Please design the piston that measures the volume in one channel of a twelve-channel pipette. It sweeps up to 100 µL of air, with accuracy to ISO 8655, and all twelve move together on one bar. x counts up from the head's lower face, with the bar at home.

The piston runs in a greased O-ring, 3 mm inside with 1 mm cord, in a 4.75 mm seat from x 16.5. The chamber round its end is 3.2 mm wide at the floor, x -3.

The bar's underside is at x 29.5. Its floor is 2 mm thick, with a 2.4 mm hole for each piston. On the floor stands a spring, 2.8 mm inside, which gives 3.6 N when its top is at x 39.3. It must hold the piston up against the bar, yet let it float sideways.

The bar moves 14.5 mm up and 2.5 mm down, with 0.4 mm of overrun each way. A rib at x 55.9 limits the top. The seal drags 0.7 N. 60,000 a year.

Diameter is what counts here: 0.01 mm on 3 mm changes the volume by 0.7 %. A moulded rod would not hold that, so the piston is stainless 316. It is headed from wire, then ground to 3 mm and polished where it seals. It sweeps 7.07 µL per mm, and 100 µL takes 14.15 mm.

The lower end sits at x 0 at home. Blow-out and overrun bring it to -2.9, 0.1 mm above the floor, so little dead air remains. At the top of the stroke its full diameter starts at x 15.3, still below the seal.

The end tapers to 2.4 mm over 0.8 mm. The squeezed O-ring's hole is 4.75 - 2 = 2.75 mm, so the piston enters without cutting it.

A 2 mm spigot passes the bar's hole with 0.2 mm of float all round. A clip in a 1.5 mm groove holds the spring, whose 3.6 N easily beats the 0.7 N of drag. The spigot's end is thinned to 1.85 mm so that the groove can be rolled.

CAD program (CadQuery, mm):

```python
"""Piston."""

import cadquery as cq

PISTON_D = 3
BAR_X = 29.5
SPIGOT_D, CLIP_X, PISTON_L, PISTON_LEAD = 2, 39.3, 40.7, (0.8, 0.3)  # sprung piston mount
CLIP = (1.5, 4, 0.4)
CLIP_PLAY = 0.05
CLIP_END_D = 1.85  # a 2 mm rod's end is thinned to this, so that its groove can be rolled


def turned(profile):
    """A round body from (place along the axis, radius) points."""
    return cq.Workplane("ZX").polyline(profile).close().revolve(360, (0, 0, 0), (1, 0, 0))


def clip_groove(clip, top):
    """The groove for an E-clip that bears on its flank at top."""
    groove, outside, thickness = clip
    width = thickness + CLIP_PLAY
    return cq.Workplane("XY", origin=(0, 0, top - width)).circle(outside / 2).circle(groove / 2).extrude(width)


def clip_end(d, clip_at, end):
    """The profile of a rod's thinned end."""
    return [(clip_at - 0.8, d / 2), (clip_at - 0.6, CLIP_END_D / 2), (end - 0.15, CLIP_END_D / 2), (end, CLIP_END_D / 2 - 0.15), (end, 0)]


r, s = PISTON_D / 2, SPIGOT_D / 2
result = turned(
    [(0, 0), (0, r - PISTON_LEAD[1]), (PISTON_LEAD[0], r), (BAR_X, r), (BAR_X, s), *clip_end(SPIGOT_D, CLIP_X, PISTON_L)]
).cut(clip_groove(CLIP, CLIP_X + CLIP[2]))
```
